One small part, two jobs: touch a cell's plus pip, and serve as the fixed side of a knife switch. One per battery holder, 100,000 a year.

Datum: holder's middle (this contact is on the minus side), underside, and front wall's inner face. The cell's axis is at -7.3, 8.45 up. Its pip is 5.5 across and at least 1 high, and must stop 1.6 from the wall; behind the pip the cell is 14.5 across and drops in from above.

The slot for the contact runs from -13.8 to -4.4 and narrows to 0.32 at the floor, 1.2 up. A rib between -5.2 and -3.3 reaches up to 4.5. The rim is at 15.

The switch blade comes through the wall by 1.5. Its face lies at -3.2, between 8.4 and 10.4 up when closed, and a spring presses it toward this contact with 1.1 N. It swings downward to open. Current: 0.53 A.

Making both contacts from one sheet saves a joint in the circuit. I stamp it in 0.4 mm DC01, nickel plated, which wedges in the slot's narrow foot; 0.15 barbs on the foot's edges keep it down.

An embossed nub, 1.2 high and 2 across its top, puts the pip 1.6 from the wall.

The inner edge is bent 90° toward the cell to form the jaw, with its face at -3.2 where the blade slides. The jaw starts 5 up, clear of the rib, and covers the blade's closed position. It reaches 2.5 from the wall. The cell's shoulder can come as close as 1.6 + 1 = 2.6, so a longer jaw would touch it. Above 11 the jaw's edge slopes back toward the wall, which leads a cell past it as it drops in.

The part in CadQuery (millimetres):

```python
"""Plus plate; x runs across the holder from its middle, y up from its underside and z from the front wall toward the cell."""

import cadquery as cq

TRAY_FLOOR = 1.2
CELL_D, BAY_Y = 14.5, 7.3
PLATE_T, PLATE_CORNER_R, PLATE_FILLET = 0.4, 1, 0.3
PLATE_TOP = 14.7
PLATE_OUTER = 13.8
PLUS_FOOT_INNER = 4.4  # the plus plate's foot reaches in past its nub
BARB, BARB_L, BARB_Z = 0.15, 0.8, 1.7  # they bite into the ends of the tray's slots
NUB_D, NUB_H = 2, 1.2
BLADE_T = 1
BLADE_Y = -2.7
JAW_OUT, JAW_Z, JAW_BEND_R = 2.5, (5, 11), 0.3  # the fixed jaw, a flange of the plus plate
CELL_Z = TRAY_FLOOR + CELL_D / 2
JAW_Y = BLADE_Y - BLADE_T / 2
JAW_ROOT = JAW_Y - PLATE_T - JAW_BEND_R  # where its bend begins


def rounded_outline(corners):
    """A sketch from corners (x, y) or (x, y, radius)."""
    points = [corner[:2] for corner in corners]
    outline = cq.Sketch().polygon([*points, points[0]])
    for x, y, radius in (corner for corner in corners if len(corner) == 3):
        outline = outline.reset().vertices(cq.selectors.NearestToPointSelector((x, y, 0))).fillet(radius)
    return outline.reset()


def barbed_foot(left, right):
    """A plate's lower edge, from the barb on its left side round to the barb on its right."""
    def side(x, way):
        return [(x, TRAY_FLOOR, PLATE_FILLET), (x, BARB_Z), (x + way * BARB, BARB_Z + BARB_L), (x, BARB_Z + BARB_L)]

    return [*side(left, -1)[::-1], *side(right, 1)]


def jaw_outline(start):
    """The fixed jaw beyond its bend, which ends at a distance of start from the wall; its sloping top leads a cell past it."""
    end = start + JAW_OUT - PLATE_T - JAW_BEND_R
    return [(start, JAW_Z[0]), (end, JAW_Z[0], PLATE_CORNER_R), (end, JAW_Z[1], PLATE_CORNER_R), (start, PLATE_TOP)]


plus_plate_outline = [
    *barbed_foot(-PLATE_OUTER, -PLUS_FOOT_INNER),
    (-PLUS_FOOT_INNER, JAW_Z[0], PLATE_FILLET),
    (JAW_ROOT, JAW_Z[0]),
    (JAW_ROOT, PLATE_TOP),
    (-PLATE_OUTER, PLATE_TOP, PLATE_CORNER_R),
]
plate = cq.Workplane("XY").placeSketch(rounded_outline(plus_plate_outline)).extrude(PLATE_T)

# embossed plus contact
nub = cq.Workplane(obj=cq.Solid.makeCone(NUB_D / 2 + NUB_H, NUB_D / 2, NUB_H)).translate((-BAY_Y, CELL_Z, 0))
plate = plate.union(nub.translate((0, 0, PLATE_T))).cut(nub)

bent = PLATE_T + JAW_BEND_R
bend = (
    cq.Workplane("YZ", origin=(JAW_ROOT, 0, 0))
    .moveTo(JAW_Z[0], 0)
    .rect(PLATE_TOP - JAW_Z[0], PLATE_T, centered=False)
    .revolve(90, (0, bent), (-1, bent))
)
jaw = (
    cq.Workplane(cq.Plane((JAW_Y, 0, 0), (0, 0, 1), (-1, 0, 0)))
    .placeSketch(rounded_outline(jaw_outline(bent)))
    .extrude(PLATE_T)
)

result = plate.union(bend).union(jaw)
```
